The lid of our centrifuge needs a tongue that the lock can hold. Heights are from the shut lid's lower edge; the other datum is the middle of the slot in the housing that the tongue enters.

The slot's throat lies 7.5 to 10 mm down. It is 2.9 mm wide, and runs 5.4 mm forward and 3.4 mm rearward. Below it a sprung hook, 1.5 mm thick and 6 mm high, comes in from the side, 25.5° off square. Its lower edge is 17.45 mm down, and it reaches 1.6 mm past the slot's middle. A switch must be pressed 21 mm down.

In the lid, two bosses for 3 mm screws face down at height 8.5. They are 9.6 and 24 mm to the side, 9 and 4.5 mm rearward. A liner covers them, with a 3 mm slot for the tongue.

A 200 N pull on the lid's edge puts 216 N on the hook. The tongue rubs along the hook at every closing.

The hook slides on this part at every closing and hangs on it under load, so it is 420 stainless, hardened to 45 HRC after bending. Laser and brake make it from 2 mm sheet, which leaves 0.45 mm on each side in the throat.

The blade goes 21 mm down to press the switch. Its window spans 10 to 17.5 mm below the lid's edge, so the 6 mm hook enters freely and has almost no play on the lower bar. That bar is 3.5 mm high. The two strips beside the window are about 1.4 mm wide, and 216 N over 5.7 mm² gives 38 N/mm².

The screws lie rearward, so the blade's top steps back before it bends into the foot. The bend has a 3 mm inner radius.

Bending of the foot peaks at its first screw: 216 x 9.6 / 9.9 mm³ = 210 N/mm². The hook pulls about 6 mm beside the middle of the bend, which adds some twist, but the hardened steel has ample reserve. Rounded lower corners lead the blade into the slot.

The part in FreeCAD (millimetres):

```python
"""Striker. x points forward from the slot's datum and y up from the lid's lower edge; z points to the screws' side, with the slot's middle at z = 1."""

import math

import FreeCAD as App
import Part
from FreeCAD import Vector

STRIKER_T = 2
STRIKER_BEND_Y = 3.5
STRIKER_BEND_R = 3
STRIKER_BLADE = [(-1.7, STRIKER_BEND_Y), (-10.7, STRIKER_BEND_Y), (-10.7, 2.5), (-2.5, -4.5), (-4, -21), (3.7, -21), (4.4, -4.5), (4, 0.5), (-1.7, 2.5)]
STRIKER_WINDOW = [(-2.3, -17.5), (2.4, -17.5), (2.7, -10), (-1.6, -10)]
STRIKER_FOOT = [(-10.7, 5), (-1.7, 5), (1.5, 29.5), (-8.5, 29.5), (-19, 10.5), (-19, 6.5), (-10.7, 6.5)]
STRIKER_HOLES = [(-9, 10.6), (-4.5, 25)]


def polygon(points, radii=None):
    """A face on XY; radii gives the radius of each rounded corner by its index."""
    radii = radii or {}
    corners = [Vector(x, y, 0) for x, y in points]
    edges = []
    first = last = None
    for i, corner in enumerate(corners):
        start = end = corner
        if i in radii:
            r = radii[i]
            back = (corners[i - 1] - corner).normalize()
            ahead = (corners[(i + 1) % len(corners)] - corner).normalize()
            half = back.getAngle(ahead) / 2
            start = corner + back * (r / math.tan(half))
            end = corner + ahead * (r / math.tan(half))
            middle = corner + (back + ahead).normalize() * (r / math.sin(half) - r)
        if last is None:
            first = start
        else:
            edges.append(Part.LineSegment(last, start).toShape())
        if i in radii:
            edges.append(Part.Arc(start, middle, end).toShape())
        last = end
    edges.append(Part.LineSegment(last, first).toShape())
    return Part.Face(Part.Wire(edges))


def upstand(outline, width, t, radius=None):
    """A flange bent up from sheet that lies on z = 0; its outer face is y = 0."""
    outer = (radius or t) + t
    section = Part.Face(Part.makePolygon([
        Vector(-width / 2, -outer, 0),
        Vector(width / 2, -outer, 0),
        Vector(width / 2, -outer, t),
        Vector(-width / 2, -outer, t),
        Vector(-width / 2, -outer, 0),
    ]))
    bend = section.revolve(Vector(0, -outer, outer), Vector(1, 0, 0), 90)
    flange = outline.rotated(Vector(0, 0, 0), Vector(1, 0, 0), 90).extrude(Vector(0, -t, 0))
    return bend.fuse(flange).removeSplitter()


def striker_blade():
    blade = polygon(STRIKER_BLADE, {3: 6, 4: 1.2, 5: 1.2})
    return blade.cut(polygon(STRIKER_WINDOW)).Faces[0]


def striker_foot():
    """The foot's place, outline and width at the bend."""
    (left, _), (right, _) = STRIKER_FOOT[:2]
    middle = (left + right) / 2
    foot = polygon(STRIKER_FOOT, {2: 2, 3: 2, 4: 2, 5: 2})
    for x, y in STRIKER_HOLES:
        foot = foot.cut(Part.Face(Part.Wire(Part.makeCircle(1.6, Vector(x, y, 0)))))
    place = Vector(middle, STRIKER_BEND_Y + STRIKER_BEND_R + STRIKER_T, 0)
    return place, foot.Faces[0].translated(Vector(-middle, 0, 0)), right - left


place, foot, width = striker_foot()
striker = striker_blade().extrude(Vector(0, 0, STRIKER_T))
striker = striker.fuse(upstand(foot, width, STRIKER_T, STRIKER_BEND_R).translated(place))

result = striker.removeSplitter()
Part.show(result)
```
